This cover hides a mower wheel's nut and keeps grass out of its ribs. Zero is the ledge in the wheel on which its rim sits; outward is positive.

The wheel's recess is 190.6 across and 2 deep. At its centre an M8 nut, 13 across flats, reaches +4.2 and the shaft's end +5. Four slots at 90° are 13 wide and run from radius 87.2 to 90.05. They pass through a ledge from −9 to −12; behind it there is room out to radius 93, open to the wheel's inner side, so a tool can push in there. The wheel's ribs under the cap reach −9.

The cap must stay within +12, or it would catch on things. It is pressed on by hand, comes off for service a few times in its life, and sees scrapes, hosing and sun. It carries no load. 40,000 a year.

Fitting by hand and a few removals point to moulded hooks in PP, which bends often without cracking. It must be a UV-stabilised grade, as plain PP turns brittle in the sun.

The cap is a shallow dome 190 across with a 2.2 mm wall. Its middle stands at +8.5 outside and +6.3 inside, so it clears the shaft's end by 1.3 mm.

Each of the four hooks is 12 wide, which leaves 0.5 on each side in its slot. The barb reaches radius 90.8 and must give way by 0.75 to pass. Over 14.4 mm of length and at most 2.8 of thickness that strains the PP by 1.5 × 2.8 × 0.75 / 14.4² = 1.5%. The barb's tip slopes so that it pushes itself in; its other side is square and holds until a tool presses it inward.

Slides form the barbs. The gate sits on a 0.5 mm flat of the rim, so its scar does not touch the wheel. A sunken fan of 47 fins and a scribed panel mark the face.

CAD program (CadQuery, mm):

```python
"""Wheel cap. Z points outward along the axle; the ledge on which the rim sits, the brief's zero, is at Z = 188."""

import math
import cadquery as cq

DRAFT = 1


def lean(height, angle=DRAFT):
    return abs(height) * math.tan(math.radians(angle))


def outline(shape, z=0, grow=0):
    """A trapezoid along X with round corners, set out by grow; shape is x and half width at each end, and the corner radius."""
    x0, h0, x1, h1, r = shape
    slope = (h0 - h1) / (x1 - x0)
    side = grow * math.hypot(1, slope)
    x0, h0, x1, h1 = x0 - grow, h0 + side + slope * grow, x1 + grow, h1 + side - slope * grow
    wire = cq.Wire.makePolygon([cq.Vector(x0, -h0, z), cq.Vector(x1, -h1, z), cq.Vector(x1, h1, z), cq.Vector(x0, h0, z)], close=True)
    return wire.fillet2D(r + grow, wire.Vertices())


def turned(profile):
    """A body of revolution about Z from (radius, height)."""
    return cq.Workplane("XZ").polyline(profile).close().revolve(360, (0, 0, 0), (0, 1, 0))


def band(shape, width, z0, z1):
    """A flat ring that follows an outline."""
    ring = cq.Solid.extrudeLinear(outline(shape, z0, width / 2), [outline(shape, z0, -width / 2)], cq.Vector(0, 0, z1 - z0))
    return cq.Workplane(obj=ring)


CAP_TOP, CAP_FOOT, CAP_DOME, CAP_R, CAP_WALL, DISH_R, FAN_R, FAN_Z, FAN_RISE, FAN_RIBS, FAN_PITCH = 196.5, 188, 1000, 95, 2.2, 76, 63, 184.5, 0.2, 47, 5.6
TONGUE, PANEL = (-110, 55, 31, 29, 20), (-74, 24, 11, 14, 6)
CAP_FLAT = 0.5  # a flat on the rim keeps the gate's scar off the wheel
SNAP_R = 90
SNAP_WIDTH = 12
SNAP_THICK = 1.6
SNAP_BARB = 0.8
SNAPS = 4
CATCH = (176, 179)


def cap_height(r):
    return CAP_TOP - CAP_DOME + math.sqrt(CAP_DOME ** 2 - r * r)


def cap_dome(radius, drop, foot):
    start, middle, end = [(r, cap_height(r) - drop) for r in (0, radius / 2, radius - 3)]
    return (
        cq.Workplane("XZ")
        .moveTo(*start)
        .threePointArc(middle, end)
        .lineTo(radius - 0.02, cap_height(radius) - drop - 1.6)
        .lineTo(radius, foot)
        .lineTo(0, foot)
        .close()
        .revolve(360, (0, 0, 0), (0, 1, 0))
    )


def cap_dish(grow):
    """The C-shaped hollow round the cap's tongue."""
    slope = (DISH_R - FAN_R) / (cap_height(DISH_R) - FAN_Z)
    hollow = turned([(0, FAN_Z + FAN_RISE * FAN_R - grow), (FAN_R + grow * 0.3, FAN_Z - grow), (FAN_R + grow * 0.3 + slope * (20 + grow), FAN_Z + 20), (0, FAN_Z + 20)])
    tongue = cq.Solid.makeLoft([outline(TONGUE, FAN_Z - 5, 5 - grow), outline(TONGUE, FAN_Z + 22, -4 - grow)], True)
    return hollow.cut(cq.Workplane(obj=tongue))


def fan_blades():
    sections = []
    for r in (26, FAN_R + 0.3):
        w, z = r * 0.036, FAN_Z + FAN_RISE * (FAN_R - r)
        corners = [(-w, z - 0.6), (w, z - 0.6), (w * 0.3, z + 0.9), (-w * 0.3, z + 0.9)]
        sections.append(cq.Wire.makePolygon([cq.Vector(r, y, h) for y, h in corners], close=True))
    blade = cq.Solid.makeLoft(sections, True)
    turns = [cq.Location(cq.Vector(0, 0, 0), cq.Vector(0, 0, 1), (k - FAN_RIBS // 2) * FAN_PITCH) for k in range(FAN_RIBS)]
    return cq.Workplane("XY").newObject([blade.moved(turn) for turn in turns])


def make_wheel_cap():
    barb, root, (under, over) = SNAP_R + SNAP_BARB, cap_height(SNAP_R) - 1.2, CATCH
    arm = [(SNAP_R - SNAP_THICK - 0.2, root), (SNAP_R - SNAP_THICK, under - 3.2), (SNAP_R - 0.5, under - 3.2), (barb, under - 0.7), (barb, under - 0.2), (SNAP_R - 0.1, under - 0.2),
           (SNAP_R - 0.1, over + 0.2), (barb + 0.05, over + 1), (barb + 0.17, root)]
    snap = cq.Workplane("XZ").polyline(arm).close().extrude(SNAP_WIDTH / 2, both=True)
    middle = cq.Workplane("XY", origin=(0, 0, FAN_Z - 4)).circle(DISH_R).extrude(CAP_TOP - 6 - (FAN_Z - 4))

    cap = (
        cap_dome(CAP_R, 0, CAP_FOOT)
        .union(middle)
        .cut(cap_dish(0))
        .union(fan_blades())
        .cut(cap_dome(CAP_R - CAP_WALL, CAP_WALL, FAN_Z - 5).cut(cap_dish(CAP_WALL)))
        .cut(band(PANEL, 1.4, CAP_TOP - 6, CAP_TOP + 9).cut(cap_dome(CAP_R, 0.7, FAN_Z)))
    )
    for k in range(SNAPS):
        cap = cap.union(snap.rotate((0, 0, 0), (0, 0, 1), 360 * k / SNAPS))

    edge = CAP_R - CAP_FLAT
    flat = (
        cq.Workplane("YZ")
        .polyline([(edge, CAP_FOOT), (2 * CAP_R, CAP_FOOT), (2 * CAP_R, CAP_TOP), (edge - lean(CAP_TOP - CAP_FOOT), CAP_TOP)])
        .close()
        .extrude(CAP_R, both=True)
    )
    return cap.cut(flat)


result = make_wheel_cap()
```
